Please design the container that holds a light-sensitive water or soil sample from field to laboratory. Heights are from the tray floor, on the vertical axis.

- Rim: at 95 mm. A septum 22 mm across and 3.2 mm thick seals on it.
- Cap: 24-400, single start, right hand, pitch 3.175 mm, crests 23.47 to 23.88 mm, roots 21.34 to 21.74 mm. Keep clear for it down to 84.8 mm.
- Mouth: passes a 15 mm corer.
- Pocket: round, 28.5 mm at the smallest.

It holds at least 38 mL at the brim, weighs 30 g at most, and stands empty on a 10 degree slope. The cap twists it with up to 1.5 N m. At most 10% of light from 290 to 450 nm may pass, but bubbles must show. It must not absorb volatile compounds. Expect solvent rinses, bleach and an open autoclave at 121 °C. We need 2,000,000 a year.

Blocking violet light while showing a bubble, without absorbing the sample, calls for amber glass. Drawn tube gives an even 1.2 mm wall, so a 27.5 mm body holds 42.6 mL at about 25 g and has 1 mm of play in the pocket.

The neck is flame-formed between thread dies round a plug, and the vial is then annealed. The 17 mm bore passes the corer and leaves a flat land 1.27 mm wide for the septum. The thread is a rounded bead of 1.75 turns, 23.7 mm over the crest, with faded ends that leave no blunt edge to chip. Below the rim, 10.57 mm stays straight for the cap.

The base is pushed up 0.8 mm, so the closing scar stays off the tray. A 4 mm heel puts the standing ring's edge 9.75 mm from the axis. With the centre of mass about 48 mm up, the empty vial tips at about 11.5 degrees. Bead contact under full cap torque and light transmission are still to be tested.

The part in CadQuery (millimetres):

```python
"""Vial."""

from math import radians, sin, tan
import cadquery as cq

BODY_D = 27.5
HEIGHT = 95
WALL = 1.2
HEEL_R = 4
SHOULDER_R = 6
SHOULDER_SLOPE = 40
PUSH_UP_D = 16
PUSH_UP = 0.8
CROWN_D = 7
BASE_R = 10
NECK_D = 21.54  # 24-400: 21.34 to 21.74
NECK_H = 11.5  # 24-400: 10.2 clear for the cap's skirt
NECK_R = 2
BORE_D = 17
RIM_R = 0.5
THREAD_D = 23.7  # 24-400: 23.47 to 23.88
PITCH = 3.175
FLANK = 30
CREST_R = 0.7
ROOT_R = 0.5
FOOT_W, FOOT_DEPTH = 3, 0.1  # where the bead blends into the neck
THREAD_S = 1.4  # rim to the top of the bead at its upper end
THREAD_END = 135  # degrees from +X to its lower end
TURNS = 1.75
RUN_OUT_R, RUN_OUT = 6, 60  # both ends fade into the neck
NECK_Z = HEIGHT - NECK_H
SHOULDER_Z = NECK_Z - (BODY_D - NECK_D) / 2 * tan(radians(SHOULDER_SLOPE))
SHOULDER_IN_Z = SHOULDER_Z - WALL * tan(radians(45 - SHOULDER_SLOPE / 2))
APEX_R = THREAD_D / 2 + CREST_R / sin(radians(FLANK)) - CREST_R  # where the flanks would meet
BEAD_W = (2 * APEX_R - NECK_D) * tan(radians(FLANK))
THREAD_L = TURNS * PITCH
THREAD_TOP = HEIGHT - THREAD_S
THREAD_BOTTOM = THREAD_TOP - THREAD_L - BEAD_W
OUTSIDE = [
    (0, PUSH_UP),
    (CROWN_D / 2, PUSH_UP, BASE_R),
    (PUSH_UP_D / 2, 0, BASE_R),
    (BODY_D / 2, 0, HEEL_R),
    (BODY_D / 2, SHOULDER_Z, SHOULDER_R),
    (NECK_D / 2, NECK_Z, NECK_R),
    (NECK_D / 2, HEIGHT, RIM_R),
]
INSIDE = [
    (0, PUSH_UP + WALL),
    (CROWN_D / 2, PUSH_UP + WALL, BASE_R),
    (PUSH_UP_D / 2, WALL, BASE_R),
    (BODY_D / 2 - WALL, WALL, HEEL_R - WALL),
    (BODY_D / 2 - WALL, SHOULDER_IN_Z, SHOULDER_R - WALL),
    (BORE_D / 2, NECK_Z, NECK_R + WALL),
    (BORE_D / 2, HEIGHT, RIM_R),
]


def rounded_profile(corners):
    """A closed XZ profile through (x, z, radius) corners; the first and last stay sharp."""
    profile = cq.Workplane("XZ").moveTo(*corners[0][:2])
    for before, corner, after in zip(corners, corners[1:], corners[2:]):
        point, radius = cq.Vector(*corner[:2]), corner[2]
        back = (cq.Vector(*before[:2]) - point).normalized()
        ahead = (cq.Vector(*after[:2]) - point).normalized()
        half = back.getAngle(ahead) / 2
        start = point + back * (radius / tan(half))
        middle = point + (back + ahead).normalized() * (radius / sin(half) - radius)
        end = point + ahead * (radius / tan(half))
        profile = profile.lineTo(start.x, start.y).threePointArc(middle, end)
    return profile.lineTo(*corners[-1][:2]).close()


def thread_bead():
    """The thread, rising from its lower end on the X axis."""
    root, foot = NECK_D / 2, NECK_D / 2 - FOOT_DEPTH
    flanks = [
        (foot, -FOOT_W / 2),
        (root, -BEAD_W / 2, ROOT_R),
        (APEX_R, 0, CREST_R),
        (root, BEAD_W / 2, ROOT_R),
        (foot, FOOT_W / 2),
    ]
    axis_x = THREAD_D / 2 - RUN_OUT_R
    run_out = rounded_profile(flanks).revolve(RUN_OUT, (axis_x, 0, 0), (axis_x, -1, 0))
    helix = cq.Wire.makeHelix(PITCH, THREAD_L, root)
    thread = rounded_profile(flanks).sweep(helix, isFrenet=True)
    upper_run_out = (
        run_out.rotate((0, 0, 0), (1, 0, 0), 180)
        .rotate((0, 0, 0), (0, 0, 1), 360 * TURNS)
        .translate((0, 0, THREAD_L))
    )
    return run_out.union(thread).union(upper_run_out)


corners = OUTSIDE + INSIDE[::-1]
bead = (
    thread_bead()
    .rotate((0, 0, 0), (0, 0, 1), THREAD_END)
    .translate((0, 0, THREAD_BOTTOM + BEAD_W / 2))
)
vial = rounded_profile(corners).revolve(360, (0, 0, 0), (0, 1, 0)).union(bead)

result = vial
```
